If the swing axis of our dough-scoring robot overruns, one pin has to stop it. The pin may bend in a hard crash, but not when the motor merely pushes against the stop with its peak torque of 7,800 N·m. A crew must be able to change it on site.

The pin hangs from the turning frame, 275 mm from the swing axis. Datum is the frame's lower face, a 56 mm spot face; depths go down. Above it is a blind hole 40 mm across and 100 deep. An M10 set screw enters that hole from the side, 50 mm up. The fixed lug that the pin must hit begins 90 mm down, with a rounded edge to 98. Elsewhere on the circle, fixed pads lie 157 mm down. At the front there is free room to 265 mm for taking the pin out.

It is washed daily. Make 500 a year, plus spares.

Peak torque puts 7,800 / 0.275 = 28.4 kN on the pin. At worst it acts at the tip, 126 mm below the frame. In the 40 mm section at the hole's mouth that gives 28,400 × 126 / 6,264 mm³ = 570 MPa. Tempered 42CrMo4 yields at about 650 in this size, so the pin survives a push and bends in a harder crash.

It is turned from bar, 225 mm long. The lower 127 mm hang free: the pin overlaps the lug by 37 mm and clears the pads by 30. A 46 mm collar seats against the frame and strengthens the upper part of the free length.

A groove 12 mm wide and 36 across takes the set screw's point. A bent pin may jam, so the free end has an M12 thread for a puller.

This steel rusts in the daily wash, so the part that hangs free is painted white. The shank has only 0.04 mm of play in its hole, too little for paint: it and the M12 thread are greased instead.

The model, in build123d:

```python
"""Stop pin, drawn upside down: z = 0 is the frame's lower face, and z points down to the free end."""

import math
from collections import namedtuple
from build123d import *

STOCK = 3
LEAD = 1
PITCH = {3: 0.5, 4: 0.7, 5: 0.8, 6: 1, 8: 1.25, 10: 1.5, 12: 1.75, 14: 2, 16: 2, 20: 2.5, 24: 3}
UP = (0, 0, 1)
SIDES = (1, -1)  # left, right
COUNTERSINK = 22.4  # ISO 10642, M10
STOP_D = 40
STOP_DEEP = 100
STOP_GROOVE_D = 36


def outline(*corners):
    """A sketch through corners (u, v), or (u, v, radius) where they are rounded."""
    if sum(a[0] * b[1] - a[1] * b[0] for a, b in zip(corners, corners[1:] + corners[:1])) < 0:
        corners = corners[::-1]
    points, turns = [Vector(c[:2]) for c in corners], []
    for corner, before, at, after in zip(corners, points[-1:] + points, points, points[1:] + points[:1]):
        back, on = (before - at).normalized(), (after - at).normalized()
        half, r = math.radians(back.get_angle(on)) / 2, sum(corner[2:])
        turns.append((at + back * r / math.tan(half), at + (back + on).normalized() * (r / math.sin(half) - r), at + on * r / math.tan(half)) if r else (at,))
    edges = []
    for turn, following in zip(turns, turns[1:] + turns[:1]):
        edges += [Edge.make_three_point_arc(*turn)] if turn[1:] else []
        edges.append(Edge.make_line(turn[-1], following[0]))
    return Face(Wire(edges))


def turned(*profile, at=Location()):
    """A solid of revolution about z, through corners (r, z)."""
    with BuildPart() as piece:
        revolve(Plane.XZ * outline(*profile), Axis.Z)
    return at * piece.part


Cut = namedtuple("Cut", "kind name spots way d depth pitch lead", defaults=(STOCK + 1, None, LEAD))


def pilot_hole(cut):
    """Diameter and depth of the hole that is drilled first."""
    if cut.kind != "tap":
        return (cut.d, cut.depth) if cut.kind != "ream" else (cut.d - (0.2 if cut.d < 13 else 0.5), cut.depth + 0.5)
    pitch = cut.pitch or PITCH[cut.d]
    return round(cut.d - pitch + 0.01, 1), cut.depth + 2 * pitch


def cutter(cut):
    r, deep = cut.d / 2, cut.depth
    if cut.kind in ("face", "back"):
        deep = deep if cut.kind == "face" else -deep
        return turned((0, 0), (r, 0), (r, deep), (0, deep))
    if cut.kind in ("bore", "through") and cut.lead:
        return turned((0, 0.5), (r + LEAD + 0.5, 0.5), (r, -LEAD), (r, -deep), (0, -deep))
    if cut.kind in ("bore", "through", "sink"):
        return turned((0, 1), (r, 1), (r, -deep), (0, -deep))
    if cut.kind == "drill":
        return turned((0, 3), (r, 3), (r, -deep), (0, -deep - 0.6 * r))
    if cut.kind == "countersink":
        return turned((0, 1), (COUNTERSINK / 2, 1), (COUNTERSINK / 2, 0), (r, r - COUNTERSINK / 2), (r, -deep), (0, -deep))
    core, drilled = pilot_hole(cut)
    return turned((0, 1), (r, 1), (r, -deep), (core / 2, -deep), (core / 2, -drilled), (0, -drilled - 0.3 * core))


def cutters(cuts):
    return [Plane(spot, z_dir=cut.way).location * tool for cut in cuts for tool in [cutter(cut)] for spot in cut.spots]


Steps = namedtuple("Steps", "start outside inside flats edge", defaults=((), None, 0.8))
STOP_PIN = Steps(2 - STOP_DEEP, [(STOP_D - 0.04, -STOP_DEEP / 2 - 6), (STOP_GROOVE_D, 6 - STOP_DEEP / 2), (STOP_D - 0.04, 0), (46, 62), (STOP_D, 127)])  # it bends in a crash, and is changed
STOP_PIN_CUTS = [Cut("tap", "puller", [(0, 0, 127)], UP, 12, 20)]


def contour(start, steps, edge, inside=False):
    """The corners (r, z) along one side of a turned piece, with its outer edges chamfered."""
    way, corners = -1 if inside else 1, []
    for k, (d, end, *_) in enumerate(steps):
        before, after = (min(edge, way * (d - steps[j][0]) / 2) if 0 <= j < len(steps) else edge for j in (k - 1, k + 1))
        corners += [(d / 2 - way * before, start), (d / 2, start + before)] if before > 0.2 else [(d / 2, start)]
        corners += [(d / 2, end - after), (d / 2 - way * after, end)] if after > 0.2 else [(d / 2, end)]
        start = end
    return corners


steps = STOP_PIN
cuts = STOP_PIN_CUTS

hole = contour(steps.start, steps.inside, steps.edge, True) or [(0, steps.start), (0, steps.outside[-1][1])]
with BuildPart() as piece:
    revolve(Plane.XZ * outline(*contour(steps.start, steps.outside, steps.edge), *hole[::-1]), Axis.Z)
    if steps.flats:
        across, low, high = steps.flats
        with Locations(*[(0, side * (across / 2 + 10), (low + high) / 2) for side in SIDES]):
            Box(60, 20, high - low, mode=Mode.SUBTRACT)
    if cuts:
        add(cutters(cuts), mode=Mode.SUBTRACT)

result = piece.part
```
